This frame carries a blood analyzer's probe lift; a belt draws it 146 mm over open baths. In mm: x from the rail's seat, y from its centreline, z down from the motor's face.

- NEMA 17 motor: axis x 27, boss 22, M3 on 31 square; its screw ends at z 128.
- Carrier with probe arm: 46 long, travels 82.
- On the seat, M3: rail, z 12.5 to 112.5 by 20; sensor, y 20, z 14/32.
- Behind, M3: traverse carriage, y -42.5/-27.5, z 56/76; belt clamp, y -41/-29, z 26.6; transport screw, y -35, z 94.
- Traverse sensor: shutter corner y -55, z 104.
- Hose anchor: M3, x 56, y -19, z 0.
- Wipe block below: M3 at x 17/37, y 41.5, on 4.5 spacers, floating 0.5 each way.
- Probe: x 27, y 49, collar 5.

The motor gives 60 N. Screw grease mustn't reach the baths. 2,000 a year.

Motor, rail and wipe block must line up with the probe, so one blank carries them: 2 mm galvanised steel, turret-punched and bent into a channel. Collars drawn 1.3 mm out of the sheet give the rail, sensor and anchor screws 3.3 mm of thread without nuts.

The flanges stand 128 mm apart, the carrier's 46 plus its 82 of travel, so they are also the end stops. The upper one is 49 mm deep and covers the motor's face. The lower one is closed under the screw and catches its grease.

A wing of the back plate takes carriage and clamp, and its corner is the shutter. A 32 mm wide tongue holds the wipe block: 5.5 mm holes round the 4.5 mm spacers give the float, and a 7 mm hole clears the probe's collar. Driven onto the tongue's end, the arm makes 60 N x 25 mm / 21 mm³ = 70 MPa at its root; the flange's twist needs testing.

The part in CadQuery (millimetres):

```python
"""Lift frame."""

import math
import cadquery as cq

CLEAR = {2: 2.4, 2.5: 2.9, 3: 3.4, 4: 4.8}

COLLAR = 1.3
PLATE = 2
DRIVE_HALF = 27
SCREW_X = 27
MOTOR_HOLES = 31
LIFT_L = 130
LIFT_RAIL = 115
RAIL_PITCH = 20
PROBE_Y = -41
REACH = 49
WIPE_SPACER = (4.5, 2.2)
LIFT_Y, LIFT_Z = PROBE_Y + REACH, 326  # the lift's origin in the machine; its y and z run backwards there
TAIL = -55
RAIL_Z = 260
BLOCK_Y = 43
BELT_Z = 285
PULLEY_R = 20 / math.pi
SLIDE_TIE = (56, -19)
LIFT_SENSOR = (20, 23)

# Places on the back, as (y, z)
SLIDE_Y, SLIDE_Z = LIFT_Y - BLOCK_Y, LIFT_Z - RAIL_Z
CLAMP_Z = LIFT_Z - (BELT_Z + PULLEY_R + 8)
SLIDE_SCREWS = [(SLIDE_Y + y, SLIDE_Z + z) for y in (-7.5, 7.5) for z in (-10, 10)]
SHIPPING_LOCK = [(SLIDE_Y, SLIDE_Z + 28)]  # for transport, an M3 x 20 screw through the slide pins it to the partition
CLAMP_SCREWS = [(SLIDE_Y + y, CLAMP_Z) for y in (-6, 6)]

rail_count = int((LIFT_RAIL - 10) // RAIL_PITCH) + 1
rail_taps = [(0, 5 + LIFT_RAIL / 2 + (i - (rail_count - 1) / 2) * RAIL_PITCH) for i in range(rail_count)]
sensor_taps = [(LIFT_SENSOR[0], LIFT_SENSOR[1] + z) for z in (-9, 9)]
frame_taps = rail_taps + sensor_taps

start = SCREW_X + 22
end = SCREW_X + 16  # the screw ends over the closed flange, which keeps its grease from the baths

# The channel of a screw drive: motor at one end, rail along its back
frame = (
    cq.Workplane("XZ")
    .moveTo(start, 0)
    .lineTo(PLATE, 0)
    .tangentArcPoint((-PLATE, 2 * PLATE), relative=False)
    .lineTo(-PLATE, LIFT_L - PLATE)
    .tangentArcPoint((PLATE, LIFT_L + PLATE), relative=False)
    .lineTo(end, LIFT_L + PLATE)
    .lineTo(end, LIFT_L)
    .lineTo(PLATE, LIFT_L)
    .tangentArcPoint((0, LIFT_L - PLATE), relative=False)
    .lineTo(0, 2 * PLATE)
    .tangentArcPoint((PLATE, PLATE), relative=False)
    .lineTo(start, PLATE)
    .close()
    .extrude(DRIVE_HALF, both=True)
)

# Motor
frame = frame.cut(
    cq.Workplane("XY", origin=(SCREW_X, 0, 0)).circle(22.2 / 2).extrude(PLATE)
).cut(
    cq.Workplane("XY", origin=(SCREW_X, 0, 0))
    .rarray(MOTOR_HOLES, MOTOR_HOLES, 2, 2)
    .circle(CLEAR[3] / 2)
    .extrude(PLATE)
)

# Tapped collars for the rail and the sensor, drawn out of the sheet
back = cq.Workplane("YZ", origin=(-PLATE - COLLAR, 0, 0))
frame = frame.union(
    back.pushPoints(frame_taps).circle((3 + PLATE) / 2).extrude(COLLAR)
).cut(
    back.pushPoints(frame_taps).circle(3 / 2).extrude(COLLAR + PLATE)
)

# Lug for the hose anchor, with its collar
frame = (
    frame.union(
        cq.Workplane("XY", origin=(start, -DRIVE_HALF, 0))
        .box(SLIDE_TIE[0] + 10 - start, 16, PLATE, centered=False)
    )
    .union(
        cq.Workplane("XY", origin=(*SLIDE_TIE, PLATE)).circle((3 + PLATE) / 2).extrude(COLLAR)
    )
    .cut(
        cq.Workplane("XY", origin=(*SLIDE_TIE, 0)).circle(3 / 2).extrude(PLATE + COLLAR)
    )
)

# Wing for the slide; its far corner is the shutter for the traverse's home sensor
frame = frame.union(
    cq.Workplane("XY", origin=(-PLATE, TAIL, 10))
    .box(PLATE, -DRIVE_HALF - TAIL, 104 - 10, centered=False)
).cut(
    cq.Workplane("YZ", origin=(-PLATE, 0, 0))
    .pushPoints(SLIDE_SCREWS + SHIPPING_LOCK + CLAMP_SCREWS)
    .circle(CLEAR[3] / 2)
    .extrude(PLATE)
)

# Tongue for the wipe block
wipe = cq.Workplane("XY", origin=(SCREW_X, REACH, LIFT_L))
frame = (
    frame.union(
        cq.Workplane("XY", origin=(SCREW_X - 16, DRIVE_HALF, LIFT_L))
        .box(32, REACH + 7 - DRIVE_HALF, PLATE, centered=False)
    )
    .cut(
        wipe.pushPoints([(x, -7.5) for x in (-10, 10)])
        .circle((WIPE_SPACER[0] + 1) / 2)  # the wipe block floats 0.5 each way on its spacers
        .extrude(PLATE)
    )
    .cut(wipe.circle(7 / 2).extrude(PLATE))
)

result = frame
```
